In our nail machine each cutter rides on a steel slide in a dovetail way. The guide forms the way's sole and one flank. This part is the other flank, and must take up 0.5 mm of play or wear.

Measure from the slide's centre line, the sole and the way's mid-length.
- Slide: dovetail 32 mm wide at the sole, 12 high, flanks at 60°. Above that its body overhangs to 24 from the centre.
- Guide: 140 long; its sole runs out flat to a wall at 39.5.
- Through that wall, M6 set screws press at ±48, 6 up.
- M8 screws with 13 mm heads go down into the bed 31.5 out, at 0 and ±55. Dowels of 6 mm stand in the same row at ±41.

The slide makes 763 strokes of 24 mm a minute, in metered oil. Cutting at 15 kN, 19 mm off the rod's line, twists it with 285 N m. We need 240 a year.

The slide rubs on this flank at every nail, so I make the gib of CuAl10 bronze, which runs well on oiled steel. It is milled from bar, and its 60° flank is scraped to the slide.

It is 140 mm long, like the way, so it backs the slide against the 285 N m twist wherever the slide lies in the way. The flank leans over the dovetail and so holds the slide down as well.

The height is 11.95 mm. That leaves 0.05 under the slide's overhanging body, which therefore doesn't rub on top. The thin upper edge is cut back by 0.5 mm.

For adjustment the back stops 0.5 mm short of the guide's wall. The three screw holes are 9 mm for M8, and the two dowel holes 7 mm for 6 mm pins, so the gib can shift 0.5 mm either way. The set screws push it up to the slide, and the M8 heads then clamp it down.

CAD program (build123d, mm):

```python
"""Cutter gib. Two set screws push it up to the slide, and the guide's three screws clamp it.

The slide's centre line lies at x = 24.5, the sole at z = -35, and the way's mid-length at y = 0.
"""

import math
from build123d import *

PLAY = 0.05  # running fits
CLEAR = {3: 3.4, 4: 4.5, 5: 5.5, 6: 6.6, 8: 9, 10: 11, 12: 13.5, 16: 17.5}
DECK = -48
CUTTER_GAP = 0.5
SLIDE_W = 48
SLIDE_FOOT = -23
SLIDE_SOLE = -35
CUTTER_GUIDE_L = 140
CUTTER_GUIDE_SCREWS = [(56, y) for y in (-55, 0, 55)]
CUTTER_GUIDE_DOWELS = [(56, -41), (56, 41)]
CUTTER_GIB_BACK = 63.5
X, Y, Z = Vector(1, 0, 0), Vector(0, 1, 0), Vector(0, 0, 1)
ADD, CUT, KEEP = Mode.ADD, Mode.SUBTRACT, Mode.INTERSECT


def tan(degrees):
    return math.tan(math.radians(degrees))


def both(half, middle=0):
    return middle - half, middle + half


def oblong(us, vs, r=0):
    return [(us[0], vs[0], r), (us[1], vs[0], r), (us[1], vs[1], r), (us[0], vs[1], r)]


SLIDE_X = CUTTER_GAP + SLIDE_W / 2  # the slide's centre line


def across(axis, at):
    return Plane.YZ.offset(at) if axis == X else Plane.XZ.offset(-at) if axis == Y else Plane.XY.offset(at)


def outline(corners, plane=Plane.XY):
    """A polygon; a third number rounds its corner."""
    with BuildSketch(plane) as sketch:
        Polygon(*[c[:2] for c in corners], align=None)
        for u, v, r in (c for c in corners if len(c) > 2 and c[2]):
            fillet(sketch.vertices().sort_by_distance((u, v, 0))[0], r)
    return sketch.sketch


def prism(axis, corners, span, mode=ADD):
    extrude(outline(corners, across(axis, min(span))), abs(span[1] - span[0]), dir=axis, mode=mode)


def slab(axis, us, vs, span, mode=ADD, r=0):
    prism(axis, oblong(us, vs, r), span, mode)


def rounds(axis, d, span, places=((0, 0),), mode=ADD):
    with BuildSketch(across(axis, min(span))) as sketch:
        with Locations(*places):
            Circle(d / 2)
    extrude(sketch.sketch, abs(span[1] - span[0]), dir=axis, mode=mode)


def bores(axis, d, span, places=((0, 0),)):
    rounds(axis, d, span, places, CUT)


def slide_dovetail(play):
    sole, neck = 16 + play, 16 + play - (SLIDE_FOOT - SLIDE_SOLE) * tan(30)
    return [(SLIDE_X - sole, SLIDE_SOLE), (SLIDE_X + sole, SLIDE_SOLE), (SLIDE_X + neck, SLIDE_FOOT), (SLIDE_X - neck, SLIDE_FOOT)]


GUIDE_ENDS, GUIDE_TOP = both(CUTTER_GUIDE_L / 2), SLIDE_FOOT - PLAY

_, root, lip, _ = slide_dovetail(0)
with BuildPart() as gib:
    prism(Y, [root, (CUTTER_GIB_BACK, SLIDE_SOLE), (CUTTER_GIB_BACK, SLIDE_FOOT), lip], GUIDE_ENDS)
    slab(Y, (lip[0] + 0.5, CUTTER_GIB_BACK), (SLIDE_SOLE, GUIDE_TOP), GUIDE_ENDS, KEEP)
    bores(Z, CLEAR[8], (DECK, 0), CUTTER_GUIDE_SCREWS)
    bores(Z, 7, (DECK, 0), CUTTER_GUIDE_DOWELS)

result = gib.part
```
